Link between shoulder and elbow of a six-axis robot arm; 48 are needed a year. Both joints turn about y. The origin is on the shoulder axis, z points to the elbow, and sizes are in mm.

1. Shoulder reducer: 250 disc whose face lies at y = -115. Seventeen M12 threads on a 224 circle: every 15 degrees from 180 to 360, and at 67.5, 82.5, 97.5 and 112.5 (from x towards z).
2. Elbow reducer: axis at z = 900, 180 disc, face at y = -125. Fourteen M10 threads on a 140 circle: every 18 degrees from 0 to 180, and at 252, 270 and 288.
3. The link lies on the -y side of both discs, and its screws go in from outside.
4. Polyurethane stop blocks sit on the face y = -146, on M8 screws at x = ±72, z = 220 and x = ±58, z = 745.
5. Cable clamps on the outside: M6 at x = ±40, z = 150 and 785. A hose holder and other equipment, also outside: M8 at x = ±58, z = 205 and 508.
6. Peak torque: 7,440 N m at the shoulder, 3,200 N m at the elbow.

The load bends and twists the link, since it hangs beside both joints, so I want a closed box. A cored sand casting in ductile iron gives that in one piece, without weld distortion between two reducer seats.

The box has walls of 8 to 10 mm, thinning to 6 where the sides slope in to the outer face, and tapers from 284 mm wide at the shoulder to 200 at the elbow, as the moment falls. Two windows of 66 x 92 in the inner face and two ovals in the outer one hold the core and let the sand out.

Most screws stand in horseshoe channels open to the outside, and the other seven are reached through the ovals. Their heads bear at y = -145, which leaves 30 mm of iron under the M12 heads and 20 under the M10. At peak each M12 carries 7,440 / (17 x 0.112) = 3.9 kN across the joint, which friction can hold. Shallow recesses, 4 and 3 mm deep, centre the discs. Bosses on the outside give the clamp screws their thread. A drain hole at z = -56 serves the shoulder end. The elbow end has none: the core stops at z = 871, so a hole at z = 926 would end blind in solid iron, and the upper oval, which reaches z = 868, drains that end.

The part in CadQuery (millimetres):

```python
"""Lower arm."""

import math
import cadquery as cq

LOWER_ARM = 900  # axis 2 to axis 3
LEAD = 0.5  # lead-in chamfer
SLIP = 0.04  # play of a pilot; each is gauged, and set by the tool's offset
PITCH = {3: 0.5, 4: 0.7, 5: 0.8, 6: 1, 8: 1.25, 10: 1.5, 12: 1.75, 16: 2, 24: 3}
CLEARANCE = {3: 3.4, 4: 4.5, 5: 5.5, 6: 6.6, 8: 9, 10: 11, 12: 13.5, 16: 17.5}
COUNTERBORE = {3: 6.5, 4: 8, 5: 9.5, 6: 11, 8: 14, 10: 17.5, 12: 20, 16: 26}
REDUCER_2 = dict(carrier=250, out_pcd=224, out_angles=[*range(180, 361, 15), 67.5, 82.5, 97.5, 112.5], out_screw=12)
REDUCER_3 = dict(carrier=180, out_pcd=140, out_angles=[*range(0, 181, 18), 252, 270, 288], out_screw=10)

HUB_2_Y = -115  # output face of reducer 2
ARM_R2, ARM_R3 = 142, 100  # its two ends
ARM_INNER, ARM_PARTING, ARM_CREASE, ARM_OUTER = -146, -156, -180, -222
ARM_PANEL, ARM_PANEL_Z = -124, (250, 715)
ARM_WALL = 8
HUB_3_Y = -125  # output face of reducer 3
ARM_SEAT = -145  # where the screw heads bear
ARM_WINDOWS = (450, 645)
ARM_OVALS = [(94, 150, 64), (844, 104, 48)]  # level, width, height of each
ARM_BOSSES = [(x, z) for x in (-58, 58) for z in (205, 508)]
ARM_BOSS_Y = ARM_OUTER - 8
ARM_CLAMPS = (150, 785)
BUMPERS_2, BUMPERS_3 = [(-72, 220), (72, 220)], [(-58, 745), (58, 745)]
CLAMP_SPAN = 80
CLAMP_SCREWS = [(x, z) for z in ARM_CLAMPS for x in (-CLAMP_SPAN / 2, CLAMP_SPAN / 2)]


def ring(pcd, angles, z=0):
    return [(pcd / 2 * math.cos(math.radians(a)), z + pcd / 2 * math.sin(math.radians(a))) for a in angles]


def lofted(*sections):
    """A solid through outlines (level, wire) square to the y axis."""
    return cq.Solid.makeLoft([wire.translate(cq.Vector(0, y, 0)) for y, wire in sections], True)


def rod(d, start, end, end_d, about=(0, 0)):
    """A tapered rod along y."""
    way = cq.Vector(0, 1 if end > start else -1, 0)
    return cq.Solid.makeCone(d / 2, end_d / 2, abs(end - start), cq.Vector(about[0], start, about[1]), way)


def tapped(body, plane, spots, size, length):
    drill = round(size - PITCH[size] + 0.01, 1)
    return body.copyWorkplane(plane).pushPoints(spots).cboreHole(drill, size, length, length + 3 * PITCH[size])


def cleared(body, spots, size, depth, sunk):
    plane = cq.Workplane("XZ", origin=(0, ARM_SEAT - sunk, 0))
    return body.copyWorkplane(plane).pushPoints(spots).cboreHole(CLEARANCE[size], COUNTERBORE[size], sunk, sunk + depth)


def arm_outline(by2, by3=None):
    """The outline that a belt takes round the two ends."""
    r2, r3 = ARM_R2 - by2, ARM_R3 - (by2 if by3 is None else by3)
    sine = (r2 - r3) / LOWER_ARM
    cosine = math.sqrt(1 - sine**2)
    return (
        cq.Workplane("XZ")
        .moveTo(-r2 * cosine, r2 * sine)
        .threePointArc((0, -r2), (r2 * cosine, r2 * sine))
        .lineTo(r3 * cosine, LOWER_ARM + r3 * sine)
        .threePointArc((0, LOWER_ARM + r3), (-r3 * cosine, LOWER_ARM + r3 * sine))
        .close()
        .val()
    )


def arm_band(z0, z1, by2, by3, radius):
    """A length of the arm's shank, between two heights."""
    half = lambda z: ARM_R2 - by2 + (ARM_R3 - by3 - ARM_R2 + by2) * z / LOWER_ARM
    corners = [(-half(z0), z0), (half(z0), z0), (half(z1), z1), (-half(z1), z1)]
    wire = cq.Workplane("XZ").polyline(corners).close().val()
    return wire.fillet2D(radius, wire.Vertices())


def screw_channel(z, way, inner, outer, past):
    """The outline of the horseshoe channel round a hub, in which its screws stand."""
    end = z - way * past
    return (
        cq.Workplane("XZ")
        .moveTo(-outer, z)
        .lineTo(-outer, end)
        .lineTo(-inner, end)
        .lineTo(-inner, z)
        .threePointArc((0, z + way * inner), (inner, z))
        .lineTo(inner, end)
        .lineTo(outer, end)
        .lineTo(outer, z)
        .threePointArc((0, z + way * outer), (-outer, z))
        .close()
        .val()
    )


def clamp_outline(z, r):
    return cq.Workplane("XZ", origin=(0, 0, z)).slot2D(CLAMP_SPAN + 2 * r, 2 * r).val()


def lower_arm_outside():
    arm = cq.Workplane(
        obj=lofted(
            (ARM_INNER, arm_outline(4)),
            (ARM_INNER - 4, arm_outline(0.2)),
            (ARM_PARTING, arm_outline(0)),
            (ARM_CREASE + 5, arm_outline(0.5)),
            (ARM_CREASE - 4, arm_outline(5, 4)),
            (ARM_OUTER + 4, arm_outline(54, 40)),
            (ARM_OUTER, arm_outline(64, 49)),
        )
    )
    # raised panel on the inner side
    arm = arm.union(
        lofted(
            (ARM_INNER - 1, arm_band(*ARM_PANEL_Z, 8, 8, 8)),
            (ARM_PANEL, arm_band(ARM_PANEL_Z[0] + 4, ARM_PANEL_Z[1] - 4, 48, 36, 8)),
        )
    )
    arm = arm.union(rod(2 * ARM_R2 - 9, ARM_INNER - 1, HUB_2_Y + 4, 2 * ARM_R2 - 12))
    arm = arm.union(rod(2 * ARM_R3 - 5, ARM_PARTING, HUB_3_Y + 3, 2 * ARM_R3 - 7, (0, LOWER_ARM)))
    for z, way, pcd, half in ((0, -1, REDUCER_2["out_pcd"], 17), (LOWER_ARM, 1, REDUCER_3["out_pcd"], 14)):
        arm = arm.cut(
            lofted(
                (ARM_PARTING - 1, screw_channel(z, way, pcd / 2 - half, pcd / 2 + half, 18)),
                (ARM_OUTER - 1, screw_channel(z, way, pcd / 2 - half - 10, pcd / 2 + half + 4, 22)),
            )
        )
    for spot in ARM_BOSSES:
        arm = arm.union(rod(34, ARM_OUTER + 12, ARM_BOSS_Y, 26, spot))
    for z in ARM_CLAMPS:
        arm = arm.union(lofted((ARM_OUTER + 6, clamp_outline(z, 15)), (ARM_BOSS_Y, clamp_outline(z, 12))))
    return arm


def lower_arm_room():
    w, ends = ARM_WALL, (34, LOWER_ARM - 29)
    room = cq.Workplane(
        obj=lofted(
            (ARM_INNER - w, arm_band(*ends, w + 1, w + 1, 12)),
            (ARM_CREASE + 1, arm_band(*ends, w + 1, w + 1, 12)),
            (ARM_OUTER + w, arm_band(*ends, 61, 47, 12)),
        )
    )
    room = room.union(
        lofted(
            (ARM_INNER - w - 1, arm_band(ARM_PANEL_Z[0] + w + 2, ARM_PANEL_Z[1] - w - 2, 16, 16, 8)),
            (ARM_PANEL - w, arm_band(ARM_PANEL_Z[0] + w + 4, ARM_PANEL_Z[1] - w - 4, 53, 41, 8)),
        )
    )
    room = room.union(rod(150, ARM_SEAT + 8, ARM_OUTER + w + 1, 138))
    for z in ARM_WINDOWS:
        room = room.union(
            cq.Workplane("XZ", origin=(0, ARM_PANEL + 5, z)).rect(66, 92).extrude(w + 7).edges("|Y").fillet(27)
        )
    for z, width, height in ARM_OVALS:
        room = room.union(
            cq.Workplane("XZ", origin=(0, ARM_OUTER + w + 14, z)).ellipse(width / 2, height / 2).extrude(w + 19)
        )
    for spot in ARM_BOSSES + CLAMP_SCREWS:
        room = room.cut(rod(30, ARM_OUTER, ARM_OUTER + 15, 22, spot))
    for spot in BUMPERS_2 + BUMPERS_3:
        room = room.cut(rod(30, ARM_INNER, ARM_INNER - 22, 22, spot))
    return room


HUB_2_SCREWS = ring(REDUCER_2["out_pcd"], REDUCER_2["out_angles"])
HUB_3_SCREWS = ring(REDUCER_3["out_pcd"], REDUCER_3["out_angles"], LOWER_ARM)

arm = lower_arm_outside().cut(lower_arm_room())

# seats of reducers 2 and 3
for y, z, d, depth in (
    (HUB_2_Y + 4, 0, REDUCER_2["carrier"] + SLIP, 4),
    (HUB_3_Y + 3, LOWER_ARM, REDUCER_3["carrier"] + SLIP, 3),
):
    seat = cq.Workplane("XZ", origin=(0, y, z)).circle(d / 2).extrude(depth)
    arm = arm.cut(seat.union(rod(d + 2 * LEAD, y, y - LEAD, d, (0, z))))

inner_face = cq.Workplane("ZX", origin=(0, ARM_INNER, 0))
outer_face = cq.Workplane("XZ", origin=(0, ARM_OUTER, 0))
boss_face = cq.Workplane("XZ", origin=(0, ARM_BOSS_Y, 0))

# bumper screws
arm = tapped(arm, inner_face, [(z, x) for x, z in BUMPERS_2 + BUMPERS_3], 8, 13)
# screws of axes 2 and 3
arm = cleared(arm, HUB_2_SCREWS, REDUCER_2["out_screw"], 35, 22)
arm = cleared(arm, HUB_3_SCREWS, REDUCER_3["out_screw"], 25, 22)
# fixture holes
arm = arm.copyWorkplane(outer_face).pushPoints([(x, z) for x in (-16, 16) for z in ARM_WINDOWS]).hole(6.6, ARM_WALL + 1)
# drain hole; the upper oval drains the other end
arm = arm.copyWorkplane(outer_face).pushPoints([(0, -56)]).hole(14, 24)
# equipment bosses
arm = tapped(arm, boss_face, ARM_BOSSES, 8, 13)
# clamp screws
arm = tapped(arm, boss_face, CLAMP_SCREWS, 6, 12)
# zero marks of axes 2 and 3: dots that line up across a joint when its axis is at zero
arm = arm.copyWorkplane(cq.Workplane("YZ", origin=(ARM_R2, -165, 0))).pushPoints([(0, 0)]).hole(3, 2.5)
arm = arm.copyWorkplane(cq.Workplane("XY", origin=(0, -165, LOWER_ARM + ARM_R3))).pushPoints([(0, 0)]).hole(3, 2.5)

result = arm
```
